- Floor of a robot's enclosure, under sliding trays of open oil bottles and a rinse unit: 200 N together. Spilt oil and solvent must fall into a pan below.
- Datum: machine centre, x right, y rear (mm).
- Covers x ±745, y -570 to 298. Supports, 45 wide, centred at x ±495 and ±722.5, y -547.5 and 273.5. Pan: x ±471, y -500 to 248.
- Screwed on from below: sills, M5 at x ±730, y -440 and 160; door track, M4 at x ±210 and ±620, y -545; tray guides, M3 at x -442, -124, 194, y -340, -90, 160.
- Screwed on from above, M4: tray stop at x -424, -124, 176, y 207.5; rinse unit at x 214 and 396, y 162 and 232.
- 6 mm locating pins: x -196 and 122, y 160.
- Door leads cross at x -660, y -555 to -517.
- 20 a year.

Trays slide over this plate, so its top must be flat, stiff and free of screw heads. I choose 5 mm 5052-H32, laser-cut and powder-coated.

The largest unsupported field is 945 x 776 mm. Load and own weight make 404 Pa, so the sag is 0.063 x 404 x 0.776⁴ / (70e9 x 0.005³) = 1 mm. A 3 mm sheet would sag about 4 mm.

Guides, track and sills are held by screws countersunk from below. Six M5 screws, countersunk from above, hold the plate to its supports, clear of the trays. The tray stop and rinse unit screw into M4 threads in the plate itself, and the pin holes are reamed to 6 mm.

Ten slots of 150 x 8 mm drain into the pan: four in front of the trays, three behind them and three across the middle. The front and rear ones lie close to the supports, and the middle of the loaded plate sags about 0.8 mm below them, so with these alone spilt oil would stay under the trays. One slot therefore lies under each tray, centred at x -210 and 0, y -137. The third, at x 280, drains what is spilt at the rinse unit and stops against the tray guide at x 194. These three add about 0.1 mm to the sag.

A 10 x 49 mm slot passes the door leads. It lies 184 mm outside the pan and shows 2 mm behind the door track, so if it stayed open, oil could drip past the pan there. I have it filled round the leads, from below, with solvent-proof fluorosilicone sealant when they are laid.

CAD program (build123d, mm):

```python
"""Deck."""

from dataclasses import dataclass
from build123d import *

UP = (0, 0, 1)
DOWN = (0, 0, -1)
SIDES = (-1, 1)
CORNERS = [(a, b) for a in SIDES for b in SIDES]
CLEARANCE = {3: 3.4, 4: 4.5, 5: 5.5, 6: 6.6, 8: 9, 10: 11}
SUNK_HEAD = 2.24
DOWEL_D = 6
WIDTH = 1490
DEPTH = 1140
P = 45
DECK_FRAME_TOP = 1080
PLATE_T = 5
DECK_TOP = DECK_FRAME_TOP + PLATE_T
CABINET_FRONT = 300
DECK_REAR_Y = CABINET_FRONT - 4 - P / 2  # rail under the deck's rear edge
BEARER_X = 495


@dataclass(frozen=True)
class Section:
    """A slotted profile, with the hammer nut and the gusset that go with it."""
    side: float
    slot: float
    lip: float
    room: float  # half the width of the slot's chamber
    knee: float  # where the chamber starts to narrow, from the axis
    floor: float  # the chamber's floor, from the axis
    core: float
    void: float  # inner corner of the corner voids, from the axis
    radius: float
    nut: tuple  # length, width, thickness, neck, bevel
    gusset: tuple  # leg, width, wall, hole from the corner, thread, screw length


HOOD = Section(30, 6.3, 1.6, 7.5, 9.5, 6, 5, 9.3, 2, (10, 5.8, 3.1, 1.3, 1), (28, 26, 4, 18, 5, 10))
WALL_FRONT = CABINET_FRONT - 2
DECK_SCREWS = [(s * BEARER_X, y, DECK_TOP) for s in SIDES for y in (-440, 140)] + [(x, DECK_REAR_Y, DECK_TOP) for x in (-300, 100)]
DRAIN_SLOT, DRAIN_SLOTS = (150, 8), [(x, -480) for x in (-360, -120, 120, 360)] + [(x, 232) for x in (-340, -120, 100)] + [(x, -137) for x in (-210, 0, 280)]  # behind the lower track, behind the trays, and across the middle, where the plate sags
H = HOOD.side
HOOD_X, HOOD_Y = (WIDTH - H) / 2, (DEPTH - H) / 2
TRACK_SCREW_Y = 10
TRACK_SCREW_X = (-620, -210, 210, 620)
DOOR_LEAD_X = -660
DOOR_LEAD_WAY = (10, 49)
SILL_SCREWS = [(s * HOOD_X, y, DECK_FRAME_TOP) for s in SIDES for y in (-440, 160)]
PROBE_PITCH = 56
TRAY = (310, 580)
TRAY_AT = [(-283, -95, DECK_TOP), (35, -95, DECK_TOP)]
TRAY_PITCH = (58, PROBE_PITCH)
TRAY_STOP, TRAY_STOP_AT, TRAY_STOP_SCREWS = (650, 25, 12), (-124, TRAY_AT[0][1] + TRAY[1] / 2, DECK_TOP), (-300, 0, 300)
TRAY_GUIDE = (6, 570, 12)
TRAY_PLAY = 1
TRAY_GUIDE_SCREWS = (-250, 0, 250)
TRAY_GUIDE_AT = [(x, TRAY_STOP_AT[1] - TRAY_GUIDE[1] / 2, DECK_TOP) for x in sorted({at[0] + s * (TRAY[0] / 2 + TRAY_PLAY + TRAY_GUIDE[0] / 2) for at in TRAY_AT for s in SIDES})]
TRAY_KEY = (1.5 * TRAY_PITCH[0], 255)
RINSE = (168, 106, 100)
RINSE_AT = (305, 197, DECK_TOP)
RINSE_EAR = (14, 8)
RINSE_FEET = [(a * (RINSE[0] + RINSE_EAR[0]) / 2, b * 35) for a, b in CORNERS]


def block(x, y, z, mode=Mode.ADD):
    """A box between two x, two y and two z."""
    with Locations((min(x), min(y), min(z))):
        Box(abs(x[1] - x[0]), abs(y[1] - y[0]), abs(z[1] - z[0]), align=Align.MIN, mode=mode)


def both(half):
    return -half, half


def facing(point, way, x_dir=None):
    return Plane(origin=Vector(point), x_dir=x_dir, z_dir=Vector(way)).location


def moved(points, way, by=1):
    return [tuple(Vector(p) + Vector(way) * by) for p in points]


def seen_from(origin, points):
    return moved(points, origin, -1)


def drill(d, points, way, depth):
    """Holes into a face that looks toward way."""
    with Locations(*[facing(p, way) for p in points]):
        Cylinder(d / 2, depth, align=(Align.CENTER, Align.CENTER, Align.MAX), mode=Mode.SUBTRACT)


def funnel(small, large, points, way):
    with Locations(*[facing(p, way) for p in points]):
        Cone(small / 2, large / 2, (large - small) / 2, align=(Align.CENTER, Align.CENTER, Align.MAX), mode=Mode.SUBTRACT)


def countersink(d, points, way, depth):
    drill(CLEARANCE[d], points, way, depth)
    funnel(CLEARANCE[d], SUNK_HEAD * d, points, way)


def slab(size, radius, plane, depth, at=((0, 0),), mode=Mode.ADD):
    """Rounded rectangles on a plane, extruded from it."""
    with BuildSketch(plane) as outline:
        with Locations(*at):
            RectangleRounded(*size, min(radius, min(size) / 2 - 0.01))
    extrude(outline.sketch, depth, dir=plane.z_dir, mode=mode)


DECK_ORIGIN = (0, 0, DECK_FRAME_TOP)
TRAY_STOP_POINTS = [(TRAY_STOP_AT[0] + x, TRAY_STOP_AT[1] + TRAY_STOP[1] / 2, DECK_TOP) for x in TRAY_STOP_SCREWS]
TRAY_GUIDE_POINTS = [(x, y + along, DECK_FRAME_TOP) for x, y, _ in TRAY_GUIDE_AT for along in TRAY_GUIDE_SCREWS]
TRAY_KEYS = moved(TRAY_AT, (*TRAY_KEY, 0))
TRACK_SCREWS = [(x, TRACK_SCREW_Y - HOOD_Y, DECK_FRAME_TOP) for x in TRACK_SCREW_X]

with BuildPart() as deck:
    block(both(WIDTH / 2), (-DEPTH / 2, WALL_FRONT), (0, PLATE_T))
    slab(DRAIN_SLOT, 4, Plane.XY, PLATE_T, DRAIN_SLOTS, Mode.SUBTRACT)
    slab(DOOR_LEAD_WAY, DOOR_LEAD_WAY[0] / 2, Plane.XY, PLATE_T, [(DOOR_LEAD_X, P / 2 - HOOD_Y - 3)], Mode.SUBTRACT)  # way for the interlock's leads, 2 mm clear of them; filled with sealant when they are laid
    countersink(5, seen_from(DECK_ORIGIN, DECK_SCREWS), UP, PLATE_T)
    countersink(5, seen_from(DECK_ORIGIN, SILL_SCREWS), DOWN, PLATE_T)
    countersink(4, seen_from(DECK_ORIGIN, TRACK_SCREWS), DOWN, PLATE_T)
    drill(4, seen_from(DECK_ORIGIN, TRAY_STOP_POINTS + moved([(*p, 0) for p in RINSE_FEET], RINSE_AT)), UP, PLATE_T)
    countersink(3, seen_from(DECK_ORIGIN, TRAY_GUIDE_POINTS), DOWN, PLATE_T)
    drill(DOWEL_D, seen_from(DECK_ORIGIN, TRAY_KEYS), UP, PLATE_T)

result = deck.part
```
